The elbow of a lifting arm sits between two level plates whose facing sides are 98 mm apart. Behind them stand two upright bars, 12 mm thick and 40 mm deep, with 96 mm between them; a cross bar ties them together from 22 mm below the upper plate's underside upward. When the elbow is bent square, the load pushes the upper plate sideways with 8.3 kN and the lower one as hard the other way. This piece closes the frame, lying against the bars' front edges. An M8 screw's tip comes flush through the cross bar behind it, 30 mm from the centre line and 9 mm below the upper plate, and must stay free. 60 a year.

Left open, the frame would rack. Each bar would take half of 8.3 kN over some 76 mm of free height, which bends it to about 160 MPa. A plate across the opening carries the same force as shear in its own plane.

I cut it by laser from 10 mm S355: 98 mm high, to fill the gap between the level plates, and 108 mm wide. That overlaps each bar's front edge by 6 mm and leaves the other half of the edge as a ledge for a fillet weld.

A notch 12 mm wide runs down from the top edge round the screw's tip. Beside it 96 mm of width remains, so the shear is 8,300 / 960, or about 9 MPa.

The model, in FreeCAD:

```python
"""Knuckle web, drawn lying down: y is its height, from a level 93 mm under the upper plate's underside; x = 0 is the centre line, and the face on z = 0 goes against the bars."""

import FreeCAD as App
import Part
from FreeCAD import Vector

KNUCKLE_T, LOWER_PLATE_Z, UPPER_PLATE_Z = 12, -17, 93
BLANK_AT = (30, 84)
WEB_W, WEB_T = 108, 10  # closes the knuckle between its plates

x, y = BLANK_AT
slot_r = 12 / 2
bottom = LOWER_PLATE_Z + KNUCKLE_T

outline = Part.makePolygon([
    Vector(x - slot_r, y, 0),
    Vector(x - slot_r, UPPER_PLATE_Z, 0),
    Vector(-WEB_W / 2, UPPER_PLATE_Z, 0),
    Vector(-WEB_W / 2, bottom, 0),
    Vector(WEB_W / 2, bottom, 0),
    Vector(WEB_W / 2, UPPER_PLATE_Z, 0),
    Vector(x + slot_r, UPPER_PLATE_Z, 0),
    Vector(x + slot_r, y, 0),
])
# round the blanking screw's tip
slot_end = Part.Arc(Vector(x + slot_r, y, 0), Vector(x, y - slot_r, 0), Vector(x - slot_r, y, 0)).toShape()

web = Part.Face(Part.Wire(outline.Edges + [slot_end])).extrude(Vector(0, 0, WEB_T))

result = web
Part.show(result)
```
